On top of a valve's nylon handle is a well with the retaining screw in it. Close it, so that wash water and dirt stay out and the top is smooth to wipe.

All depths are from the handle's top face. The mouth is a recess 19.4 mm across and 1.5 deep. Below it the well is about 16.3 mm across, narrowing evenly to 16 at its floor, 13.3 down. The screw's head is 8.5 mm across and its top lies 6.3 down; a 15 mm washer lies under it, from 11.3 down. On one side a ramp 5 mm wide and 3 deep lets a blade in.

It is pushed in by hand, carries no load and must come out undamaged when the handle is serviced. Hot water and detergent are usual. 10,000 a year.

It has to squeeze in, seal lightly and survive being prised out, so I make it of TPE, injection moulded and parted under the lip.

The lip is 19 mm across and 1.5 thick. It fills the recess flush, with 0.2 mm of room a side, and the blade's ramp runs in below it.

Under the lip hangs a hollow skirt that reaches 7 mm down. It is about 12.8 mm inside at its end, so it passes round the screw's head and stays well above the washer. Its wall thins from 1.8 to 1.4 mm, which lets it flex.

One round bead near the skirt's end does the holding. It measures 16.6 mm across where the well is about 16.2, so it is pressed by some 0.2 mm a side. That low, rounded bead also strips off the mould without a moving core.

The model, in CadQuery:

```python
"""Screw cover."""

import cadquery as cq

WELL_D = 16
CAP_WALL = 1.8
COVER_D, COVER_T, COVER_L, COVER_BEAD = 19, 1.5, 7, 0.3


def beaded_skirt(d, length, bead):
    """Section of a hollow shank that hangs from z = 0 in a bore of d, with a round bead near its end."""
    return (
        cq.Sketch()
        .polygon([
            (d / 2 - CAP_WALL, 0),
            (d / 2 - CAP_WALL + 0.2, -length),
            (d / 2 - 0.2, -length),
            (d / 2, 0),
            (d / 2 - CAP_WALL, 0),
        ])
        .push([(d / 2 + bead - 0.8, 1.2 - length)])
        .circle(0.8)
        .reset()
    )


section = (
    beaded_skirt(WELL_D, COVER_L, COVER_BEAD)
    .push([(COVER_D / 4, -COVER_T / 2)])
    .rect(COVER_D / 2, COVER_T)
    .reset()
    .clean()
)

cover = cq.Workplane("XZ").placeSketch(section).revolve(360, (0, 0), (0, 1))

result = cover
```
